A loose cooler sits on the roof of an optical port and rises when a module goes in. This part keeps it down. Sizes in mm: x along the port, y from its middle, z from the underside of its floor.

- Cooler seat at z 10.9, rising by 0.3 with a normal module and 0.4 with the thickest. Grooves 2.8 wide cross its fins at x 13.4 and 43.2.
- Force on a seated module: 5 to 14 N, in the middle of its width.
- Port side walls at y ±9.625. Each has lugs 2 wide at the same two x positions; their free ends face down at z 6.7 and stand 0.4 out.
- Keep above z 2.5, and within 1.6 of each side wall.
- Pushed on from above by hand, without tools.
- 100,000 a year.

The force has to stay within 5 to 14 N while the seat moves, in very little room, so the spring is the strap itself: 301 spring stainless, 0.25 mm thick, made in a progressive die.

Two straps, 2.2 mm wide, run through the grooves. Each dips at 10° to a low point in the middle, so it presses there and nowhere else. Unloaded, that point lies about 0.3 mm under the seat, which keeps the cooler from rattling in an empty port.

The pair's stiffness lies between 7 N/mm with hinged ends and 28 N/mm with clamped ones. With legs that bear on the walls I estimate 18 N/mm, so 0.6 mm of bending gives about 10 N, to be tested.

The feet are 4.8 mm wide, with windows of 2.6 x 1.6 mm that drop over the lugs and hook under their ends. A bar along one side joins both straps, so there is one piece to handle.

The part in FreeCAD (millimetres):

```python
"""Sink clip. Two straps that dip onto the sink, each hooked on a lug at both ends; a bar ties them on the near side."""

from math import cos, radians, tan

import FreeCAD as App
import Part
from FreeCAD import Vector

PORT_W = 18.65
CAGE_T = 0.3
CAGE_W = PORT_W + 2 * CAGE_T
SINK_ROOT = 10.9
GROOVE_XS = (13.4, 43.2)
CLIP_T, CLIP_R, CLIP_SLOPE, CLIP_PRESS, STRAP_W = 0.25, 1, 10, 0.3, 2.2  # about 10 N on a module
CLIP_FOOT_W, CLIP_FOOT_Z, CLIP_WINDOW = 4.8, (4, 9.3), (2.6, 6.7, 8.3)  # a window's width, sill and head
CLIP_BAR = [(x, CLIP_FOOT_Z[1] - drop) for x, drop in ((20, 0), (21, 1), (35.6, 1), (36.6, 0))]
CLIP_Y, CLIP_DIP = (CAGE_W + CLIP_T) / 2 + 0.02, SINK_ROOT + CLIP_T / 2 - CLIP_PRESS

low, high = CLIP_FOOT_Z


def edges_along_x(shape):
    return [e for e in shape.Edges if e.BoundBox.XLength > STRAP_W / 2]


def under(offset, corner_r, dip_r):
    """The block under a strap's surface, at an offset from the sheet's middle, with its corner and dip radii."""
    y = CLIP_Y + offset
    dip = CLIP_DIP + offset / cos(radians(CLIP_SLOPE))
    top = dip + y * tan(radians(CLIP_SLOPE))
    outline = [(-y, low), (-y, top), (0, dip), (y, top), (y, low), (-y, low)]
    wire = Part.makePolygon([Vector(-STRAP_W / 2, py, pz) for py, pz in outline])
    block = Part.Face(wire).extrude(Vector(STRAP_W, 0, 0))
    block = block.makeFillet(dip_r, [e for e in edges_along_x(block) if abs(e.CenterOfMass.y) < 0.01])
    return block.makeFillet(corner_r, [e for e in edges_along_x(block) if e.CenterOfMass.z > top - 0.01])


strap = under(CLIP_T / 2, CLIP_R + CLIP_T, CLIP_R).cut(under(-CLIP_T / 2, CLIP_R, CLIP_R + CLIP_T))
straps = [strap.translated(Vector(x, 0, 0)) for x in GROOVE_XS]

feet = [
    Part.makeBox(CLIP_FOOT_W, CLIP_T, high - low, Vector(x - CLIP_FOOT_W / 2, s * CLIP_Y - CLIP_T / 2, low))
    for x in GROOVE_XS
    for s in (-1, 1)
]

bar_outline = [
    (GROOVE_XS[0], low),
    (GROOVE_XS[1], low),
    (GROOVE_XS[1], high),
    *CLIP_BAR[::-1],
    (GROOVE_XS[0], high),
    (GROOVE_XS[0], low),
]
bar_wire = Part.makePolygon([Vector(x, CLIP_T / 2 - CLIP_Y, z) for x, z in bar_outline])
bar = Part.Face(bar_wire).extrude(Vector(0, -CLIP_T, 0))

windows = [
    Part.makeBox(
        CLIP_WINDOW[0],
        2 * CAGE_W,
        CLIP_WINDOW[2] - CLIP_WINDOW[1],
        Vector(x - CLIP_WINDOW[0] / 2, -CAGE_W, CLIP_WINDOW[1]),
    )
    for x in GROOVE_XS
]

clip = bar.multiFuse(feet + straps).removeSplitter()

result = clip.cut(windows).removeSplitter()
Part.show(result)
```
